This link joins a robot's shoulder to its elbow. Distances run along it from the shoulder axis. It enters a socket at each end and stands on its floor: at 87 mm the floor of one of 137 mm bore, 10.7 mm deep, with 24 radial M4 screws 5.6 mm from the floor; at 567.1 mm that of one of 106 mm bore, equally deep, with 16. In each, one screw lies on the line toward the joint's cap. A 3 mm pin stands 3 mm out of each floor, at radius 64 mm and 7.5° from that line, and at 48.5 mm and 11.25°, counterclockwise seen from inside the link. Round the sockets lie rubber bands, 148 and 116 mm across, which press on a shoulder of the link 11 mm from each floor.

It carries 279 N m of bending in use and 581 N m in an emergency stop. In use it may add 1.5 mm of sag at the tool, 1 m beyond its middle. A 6 mm cable bundle is tied inside, to two 10 mm square mounts bonded to the wall at 150 and 525 mm. Stay within 85 mm of the centre line, as the forearm folds past. 1,500 a year.

The two sockets differ by 31 mm, so a plain tube would need adapters. A cored sand casting in A356 makes the change of diameter for nothing, and only its ends are machined.

The outside narrows from 147 mm to a 108 mm waist and widens again to 115 mm. With a 4 mm wall the waist has a second moment of 1.77 million mm⁴. In the emergency stop that means 18 MPa. In use the link bends by at most 279,000 × 480 / (71,000 × 1.77 million) = 1.07 mrad, about 1 mm at the tool.

At the shoulder end the core runs on nearly straight while the outside flares, and at the elbow end it steps in, which leaves walls of 8.5 and 9 mm for the radial M4 threads. The spigots have 0.04 mm of play on the radius, so they enter by hand before the screws tighten. One 3.02 mm hole in each end face takes the pin and fixes the angle. The hollow is open at both ends for the cables.

The part in FreeCAD (millimetres):

```python
"""Upper arm."""

import math
import FreeCAD as App
import Part
from FreeCAD import Vector

UPPER_ARM = 636.1
SLIP = 0.02
LEAD_IN = 0.5
DOWEL_D, DOWEL_L = 3, 6
SPIGOT_PLAY = 0.04  # on the radius; a coupling ring's radial screws pull its thin collar down on the spigot
BAND_T = 1.5
LARGE = dict(neck=74, branch=77, flange=10, band=11,
             spigot=68.5, radial=4, radial_l=12, radial_n=24, radial_z=5.6, key_r=64)
MIDDLE = dict(neck=58, branch=62, flange=7, band=11,
              spigot=53, radial=4, radial_l=12, radial_n=16, radial_z=5.6, key_r=48.5)
UPPER_ARM_LINE = [(73.5, 98), (63.5, 130), (57.5, 163), (55, 197), (54, 280), (56.1, 497), (57.5, 556.1)]
UPPER_ARM_WALL = 4


def polar(r, angle):
    return r * math.cos(math.radians(angle)), r * math.sin(math.radians(angle))


def spaced(n, half=True):
    return [(k + half / 2) * 360 / n for k in range(n)]


def section_points(corners):
    return [Vector(r, 0, z) for r, z in corners]


def turned(edges):
    """The turned piece whose half section has these edges."""
    face = Part.Face(Part.Wire(Part.sortEdges(edges)[0]))
    return face.revolve(Vector(0, 0, 0), Vector(0, 0, 1), 360)


def waisted(line):
    """Tangent arcs through (r, z) points, both ways from the waist."""
    waist, arcs = line.index(min(line)), []
    for corners, heading in ((line[waist:], Vector(0, 0, 1)), (line[waist::-1], Vector(0, 0, -1))):
        points = section_points(corners)
        for start, end in zip(points, points[1:]):
            chord = end - start
            along = chord * (1 / chord.Length)
            share = heading.dot(along)
            middle = start + (heading + along) * (chord.Length / 2 / (1 + share))
            arcs.append(Part.Arc(start, middle, end).toShape())
            heading = along * (2 * share) - heading
    return arcs


def spigot_end(j, z, way):
    """A long link's end that goes into a coupling ring; way points into the link."""
    collar = j["neck"] - BAND_T
    # The dowel that clocks a spigot in its coupling ring, midway between two radial screws
    x, y = polar(j["key_r"], spaced(j["radial_n"])[0])
    return dict(j=j, z=z, way=way, bore=collar - j["radial_l"] - 0.5, deep=j["band"] + 3, key=Vector(-way * y, x, z))


UPPER_ARM_ENDS = (spigot_end(LARGE, LARGE["branch"] + LARGE["flange"], 1),
                  spigot_end(MIDDLE, UPPER_ARM - MIDDLE["branch"] - MIDDLE["flange"], -1))


def tube_room(line, wall, ends, past=1):
    """The cored inside of a long link, which leaves a thick wall at each end"""
    (near, far), inside = ends, [(r - wall, z) for r, z in line[1:-1]]
    corners = [inside[0], (near["bore"], near["z"] + near["deep"]), (near["bore"], near["z"] - past), (0, near["z"] - past),
               (0, far["z"] + past), (far["bore"], far["z"] + past), (far["bore"], far["z"] - far["deep"]),
               (inside[-1][0] + 0.7, far["z"] - far["deep"] - 14), inside[-1]]
    return turned(waisted(inside) + Part.makePolygon(section_points(corners)).Edges)


def tube_skin(line, ends):
    """A long link's waisted outside, with its spigots."""
    sides = []
    for end, start in zip(ends, (line[0], line[-1])):
        j, z, way = end["j"], end["z"], end["way"]
        spigot = j["spigot"] - SPIGOT_PLAY
        sides.append([start, (spigot, start[1]), (spigot, z + way * LEAD_IN), (spigot - LEAD_IN, z), (0, z)])
    corners = sides[0] + sides[1][::-1]
    return turned(waisted(line) + Part.makePolygon(section_points(corners)).Edges)


line = UPPER_ARM_LINE
wall = UPPER_ARM_WALL
ends = UPPER_ARM_ENDS

tube = tube_skin(line, ends).cut(tube_room(line, wall, ends))

holes = []
for end in ends:
    j, z, way = end["j"], end["z"], end["way"]
    for angle in spaced(j["radial_n"], False):
        x, y = polar(j["spigot"], angle)
        holes.append(Part.makeCylinder(j["radial"] / 2, j["radial_l"], Vector(x, y, z + way * j["radial_z"]), Vector(-x, -y, 0)))
    holes.append(Part.makeCylinder((DOWEL_D + SLIP) / 2, DOWEL_L / 2 + 1, end["key"], Vector(0, 0, way)))

result = tube.cut(holes)
Part.show(result)
```
